One plate carries the sensors and brake solenoid of a robot joint. Centre and port direction (0°) are the datum; angles run anticlockwise, seen from the side away from the posts.

- It lies on cast posts at radius 66: six M3 threads from 30° in steps of 60°, and 3 mm dowels at 120° and 240°. The seat is faced to 139.4 mm across.
- Centre: a bearing, 21 mm outside and 4 wide, steadies the cable tube.
- Read heads, one on each face: two M2 screws at radius 30.5, 11 apart, at 60°.
- Solenoid: M8 × 1 nose at radius 56, 180°. It pushes with up to 6.3 N, and its height must be adjustable.
- Heat block: two M3 screws 24 apart, square to the radius, at radius 45, 250°. Its heat must reach the posts.
- Rows of leads 12 mm wide pass at radius 67, at 0°, 60° and 300°. Those at 0° and 300° need push-in ties, made for 3.2 mm holes.

10,000 a year, two a robot.

Everything sits on one flat level, so a laser-cut disc will do. 5052 aluminium leads the heat block's warmth outward to the posts. At 4 mm the plate is as thick as the bearing is wide, so the bearing lies flush in its 21.03 mm bore. It is glued there, as the bore has 0.03 mm of play and no shoulder.

The disc is 138.4 mm across and stays inside the faced seat. Three notches, 16 wide, let the leads by. Their floors lie at radius 63.5, about 2 mm clear of the thickest wires. The tie holes sit just inside two of them, at radius 60.

The dowel holes are 3.1 mm: the plate drops over both dowels and still returns to within 0.1 mm after service. Holes that locate something are drilled or reamed after the laser.

The solenoid's nose screws into the plate and is locked by a nut, which makes its height adjustable. The 2.2 mm read-head holes let one pair of screws hold both heads.

The model, in build123d:

```python
"""Large encoder plate."""

from dataclasses import dataclass
from build123d import *

SLIP = 0.06
CLOSE = 0.03
LEAD = 0.5  # lead-in chamfer
CLEAR = {2: 2.2, 3: 3.4, 4: 4.5, 5: 5.5, 6: 6.6, 8: 8.5, 10: 11}
POST_WIDTH = 6.4
PORT_STEP = 1
COLLAR_STEP = 2
SEAM = 1.5
PLATE_DOWEL_HOLE = 3.1
FLANGE_PILOT = 4
WINDING_START = 4
PIN_HEAD = 3
SOLENOID_NOSE = 8
PRESSURE_PLATE = 1
WAVE, SHIM, LINING, CODE_RING, READ_GAP, READ_HEAD, READ_SCREWS = 0.5, 1, 1, 2.5, 0.5, 3, 11
CABLE_TUBE_D = 15
TUBE_BEARING = (CABLE_TUBE_D, 21, 4)  # 6702
PLATE = 4
BOARD_POST = 12
BOARD = 1.6
WAY_WIDTH = 16
WAY_DEPTH = 3.5
HEAT_SCREWS = 24
TIE_PEG_D = 3.2
TIE_PEG = 7


@dataclass(frozen=True)
class Module:
    size: str
    radius: float  # of the barrel
    end: float  # crossing of the axes to the barrel's output end
    port: float  # and to the port's shoulder
    rim: float  # and to the middle of the sloping rim
    top: float  # and to the cap's top
    blend: float  # between barrel and port
    bevel: tuple  # of the cap: across, high
    panel: tuple  # raised on the cap's tall side, if it has one: wide, its top over the crossing of the axes
    band: float
    posts: tuple  # angles of the cap screws
    dowels: tuple  # angles of the two posts that locate the encoder plate
    cap_post: float  # standoff from the board to the cap
    collar: float  # wall of the coupling's collar
    coupling: tuple  # radial screws: count, thread, length
    gear: tuple  # frame size, outside, bolt circle, ring height, output's stand-out
    gear_rating: tuple  # of the high-torque series: N m on average, at repeated peaks and in a collision; grams
    gear_screw: tuple  # thread, length, angle of the first of twelve
    output: tuple  # diameter, bolt circle, screws, their length
    bearing: tuple  # of the input shaft: bore, outside, width
    shaft_bore: float
    motor: tuple  # outside, stack, over the windings, stator bore, rotor bore
    poles: tuple  # slots, magnets
    motor_grams: tuple  # stack with the copper in its slots, end windings, rotor
    brake: float  # angle of the brake's pin and solenoid
    wheel: tuple  # brake wheel: bore, thickness, arms, outside of its ring and linings, radius at an arm's root, outside of the shim
    washer: tuple  # wave washer: outside, strip, waves, newtons, squeeze
    clip: tuple  # DIN 471: thickness, groove diameter, groove width, shaft beyond it, back, lug
    code: tuple  # encoder rings: outside, bore on the hub
    lock: float  # angle midway between the output ring's set screws: a driver comes over the rim's low side, or at 0 through the port
    sink: tuple  # radius and angle of the heat block under the bridge; the wrists' bridges lose 0.5 W and have none
    window: tuple  # from the port into the barrel: y, height over the gear's seat, diameter
    ways: tuple  # angles of the bus, motor and encoder leads, and of the tube's leads; the turn of the solenoid's lead
    wires: tuple  # diameter of a bus wire, and of a motor wire
    motor_plug: str
    drive: tuple  # the motor's rated N m, amps and rpm; the joint's degrees a second

    port_r = property(lambda j: j.radius - PORT_STEP)
    collar_r = property(lambda j: j.radius - COLLAR_STEP)
    socket_r = property(lambda j: j.collar_r - j.collar)
    spigot_r = property(lambda j: j.socket_r - SLIP / 2)
    collar_length = property(lambda j: j.band - SEAM)
    screw_line = property(lambda j: j.collar_length / 2)
    screw_angles = property(lambda j: spaced(j.coupling[0], 180 / j.coupling[0]))
    gear_length = property(lambda j: j.gear[3] + j.gear[4])
    gear_room_r = property(lambda j: j.gear[1] / 2 + 0.3)
    gear_angles = property(lambda j: spaced(12, j.gear_screw[2]))
    gear_thread = property(lambda j: j.gear_screw[1] - j.gear[3] + 1.5)
    post_r = property(lambda j: j.gear[2] / 2)
    pin_r = property(lambda j: j.motor[0] / 2 + 6)
    way_r = property(lambda j: j.post_r + 1)
    plate_r = property(lambda j: j.post_r + POST_WIDTH / 2)
    faced_r = property(lambda j: j.plate_r + 0.5)
    recess_r = property(lambda j: j.collar_r + 0.2)
    drive_pin_angles = property(lambda j: spaced(j.output[2], 180 / j.output[2])[:4:3])
    lower_bearing = property(lambda j: FLANGE_PILOT + LEAD - j.gear_length)
    board_r = property(lambda j: j.post_r + 4)
    read_r = property(lambda j: j.code[0] / 2 + 3.5)
    seat = property(lambda j: j.gear_length - j.end)
    # heights over the gear's seat
    stack_start = property(lambda j: WINDING_START + (j.motor[2] - j.motor[1]) / 2)
    stack_end = property(lambda j: j.stack_start + j.motor[1])
    sleeve_top = property(lambda j: WINDING_START + j.motor[2] - 1.5)
    wheel_level = property(lambda j: j.sleeve_top + PIN_HEAD + 1)
    pressure_level = property(lambda j: j.wheel_level - LINING - PRESSURE_PLATE)
    clutch_level = property(lambda j: j.pressure_level - WAVE - j.washer[1] - SHIM)
    flat_level = property(lambda j: j.pressure_level - WAVE)
    clip_level = property(lambda j: j.wheel_level + j.wheel[1] + LINING + PRESSURE_PLATE)
    code_level = property(lambda j: j.clip_level + j.clip[0] + j.clip[3])
    plate_level = property(lambda j: j.code_level + CODE_RING + READ_GAP + READ_HEAD)
    absolute_level = property(lambda j: j.plate_level + PLATE + READ_HEAD + READ_GAP)
    board_level = property(lambda j: j.plate_level + PLATE + BOARD_POST)
    cap_seat = property(lambda j: j.seat + j.board_level + BOARD + j.cap_post)  # over the crossing of the axes


LARGE = Module("Large", radius=76, end=77, port=85, rim=58, top=93, blend=12, bevel=(18, 15), panel=(), band=14, posts=(30, 90, 150, 210, 270, 330),
               dowels=(120, 240), cap_post=22, collar=3.5, coupling=(16, 4, 10), gear=(32, 142, 132, 40, 8), gear_rating=(281, 433, 841, 3500), gear_screw=(5, 50, 0),
               output=(110, 100, 12, 12), bearing=(30, 42, 7), shaft_bore=22, motor=(100, 34, 46, 75, 62), poles=(24, 28), motor_grams=(777, 170, 354),
               brake=180, wheel=(40, 2, 4, 50, 20, 50), washer=(50, 0.75, 3, 270, 1.4), clip=(1.75, 37.5, 1.85, 3.8, 4.4, 6), code=(54, 28), lock=180, sink=(45, 250),
               window=(0, 33, 22), ways=(0, 300, 60, 120, -90), wires=(2, 2.6), motor_plug="Motor plug", drive=(5, 26, 2100, 120))
DOWN = (Align.CENTER, Align.CENTER, Align.MAX)
CUT = Mode.SUBTRACT


def spaced(count, first=0):
    return [first + 360 * k / count for k in range(count)]


def around(radius, angles, z=0):
    return [Rot(0, 0, a) * Pos(radius, 0, z) for a in angles]


def drill(places, d, depth):
    with Locations(*places):
        Cylinder(d / 2, depth, align=DOWN, mode=CUT)


def pin_place(j, z=0):
    return around(j.pin_r, [j.brake], z)[0]


def read_screws(j, z=0):
    return [Pos(j.read_r, side * READ_SCREWS / 2, z) for side in (1, -1)]


def notched_disc(j, radius):
    """A disc with the three ways for the leads in its rim."""
    with BuildSketch() as disc:
        Circle(radius)
        with Locations(*around(j.way_r - WAY_DEPTH + WAY_WIDTH / 2, j.ways[:3])):
            RectangleRounded(WAY_WIDTH, WAY_WIDTH, 2, mode=CUT)
    return disc.sketch


def sink_place(j):
    return around(j.sink[0], j.sink[1:])[0]


def heat_screws(z=0):
    return around(HEAT_SCREWS / 2, (90, 270), z)


def plate_holes(j):
    """The encoder plate's plain holes: places, diameter."""
    block = [sink_place(j) * spot for spot in heat_screws(PLATE)] if j.sink else []
    return [(around(j.post_r, j.posts, PLATE) + block, CLEAR[3]), (around(j.way_r - TIE_PEG, j.ways[:2], PLATE), TIE_PEG_D),
            ([Rot(0, 0, j.ways[2]) * spot for spot in read_screws(j, PLATE)], CLEAR[2])]


j = LARGE

with BuildPart() as plate:
    extrude(notched_disc(j, j.plate_r), PLATE)
    Hole((TUBE_BEARING[1] + CLOSE) / 2)
    drill(around(j.post_r, j.dowels, PLATE), PLATE_DOWEL_HOLE, PLATE)
    drill([pin_place(j, PLATE)], SOLENOID_NOSE, PLATE)
    for places, d in plate_holes(j):
        drill(places, d, PLATE)

result = plate.part
```
